Please design the lever that props a breaker's latch and lets it go on a fault.

Datum: the main axle, 2 mm thick; z 0 is the middle of the live contact lever. Angles run clockwise from the line to the latch's pin, 10 mm away.

- Latch, z 0.9 to 3.7: stands on this lever 6.43 mm out, at 50 degrees, and presses with about 5.5 N (estimate). There its tip reaches 8.01 mm from its pin, and its heel stops this lever at 7.31 mm. Turning clockwise frees it.
- Striker, of plastic: a 4.4 mm round face, centred on z 0, pushes 7.7 mm out at 168.5 degrees, then knocks the live lever open.
- Overload slide: its tooth pulls at the same place, z 3.9 to 5.7.
- Return spring: coil 4.35 mm inside, z 3.9 to 5.1, round the axle; its leg bears on a 2 mm peg at the pushing point.

Limits: live lever's face at z 0.75, case boss at z 5.4 round the axle, slide at z 5.7 above the peg. 500,000 a year.

The latch's 5.5 N must not turn this lever, yet a small push must. So the prop's end is an arc of 6.43 mm radius about the axle: the load points at the axle, gives no torque, and leaves only friction to overcome. The overlap of 8.01 - 7.31 = 0.7 mm is gone after 0.7 / 6.43 rad, or about 6 degrees.

It is moulded in glass-filled, flame-retardant PBT. That puts no more metal beside the live lever, and takes up little moisture, so the prop keeps its length. It doesn't insulate the striker, which strikes the live lever too: there the striker's own plastic must do it.

The plate is 2.8 mm thick, level with the latch. An arm ends in a round pad for the striker. On the pad stands a 2 mm peg with two jobs: it takes the spring's leg, and the slide's tooth pulls on it.

Round the 2.2 mm bore a 3.9 mm arbor rises to z 5.3. It centres the spring and keeps the lever from tilting, with 0.1 mm left to the case's boss.

CAD program (build123d, mm):

```python
"""Trip lever. Z 0 here is the plate's underside, at the brief's z 0.9; the line to the latch's pin lies 80 degrees anticlockwise from X."""

from build123d import *

X = Vector(1, 0, 0)
Z = Vector(0, 0, 1)
STAND, HANG = ((Align.CENTER, Align.CENTER, end) for end in (Align.MIN, Align.MAX))
PLAY = 0.1
RUN = 0.2


def polar(radius, angle):
    return X.rotate(Axis.Z, angle) * radius


AXLE_D = 2
BOSS_TOP = 5.4
SPRING_PEG_R = 0.6
ARM, ARM_OFF, PROP_ANGLE, OVERLAP = 10, 80, 50, 0.7
EYE = polar(ARM, ARM_OFF)  # the latch pin, from the main axle
EYE_R = 2.2
PROP, CATCH, _ = polar(ARM, PROP_ANGLE)  # from main axle and latch pin to where the latch stands on the trip lever
GAP_HALF = 0.9
LATCH_TOP = 3.7
PEG_TOP = 5.6
LATCH_PEG, PAD, PAD_R, PAD_PEG_R = polar(5.5, -62), Vector(0.2, -7.7), 1.1, 1
TRIP_SPRING = (0.25, 2.3, 3, (PAD, PAD_PEG_R, 0.8), (EYE + LATCH_PEG, SPRING_PEG_R, 0.8))


def outline(points):
    """A face from corners, rounded where they have a radius."""
    with BuildSketch() as sketch:
        Polygon(*[tuple(p)[:2] for p in points], align=None)
        for x, y, radius in (p for p in points if isinstance(p, tuple) and len(p) == 3):
            fillet(sketch.vertices().sort_by_distance((x, y))[0], radius)
    return sketch.face()


def rect(x0, y0, x1, y1):
    return Face.make_rect(abs(x1 - x0), abs(y1 - y0)).moved(Pos((x0 + x1) / 2, (y0 + y1) / 2))


def disc(at, radius):
    return Face(Wire.make_circle(radius)).moved(Pos(at))


def rod(at, diameter, low, high):
    return Solid.make_cylinder(diameter / 2, high - low, Plane(Vector(at) + Z * low))


with BuildPart() as part:
    with BuildSketch():
        add(rect(0, OVERLAP / 2, PROP, -1.7).rotate(Axis.Z, ARM_OFF - PROP_ANGLE))
        Circle(PROP, mode=Mode.INTERSECT)  # the prop's end is concentric, so the latch's load gives it no torque
        add([disc((0, 0), EYE_R), outline([(-1.5, 0), (1.5, 0), PAD + X * PAD_R, PAD - X * PAD_R]), disc(PAD, PAD_R)])
    extrude(amount=LATCH_TOP - GAP_HALF)
    Cylinder(TRIP_SPRING[1] - 0.35, BOSS_TOP - PLAY - GAP_HALF, align=STAND)  # the spring's arbor
    add(rod(PAD, 2 * PAD_PEG_R, 0, PEG_TOP - GAP_HALF))
    Hole((AXLE_D + RUN) / 2)

result = part.part
```
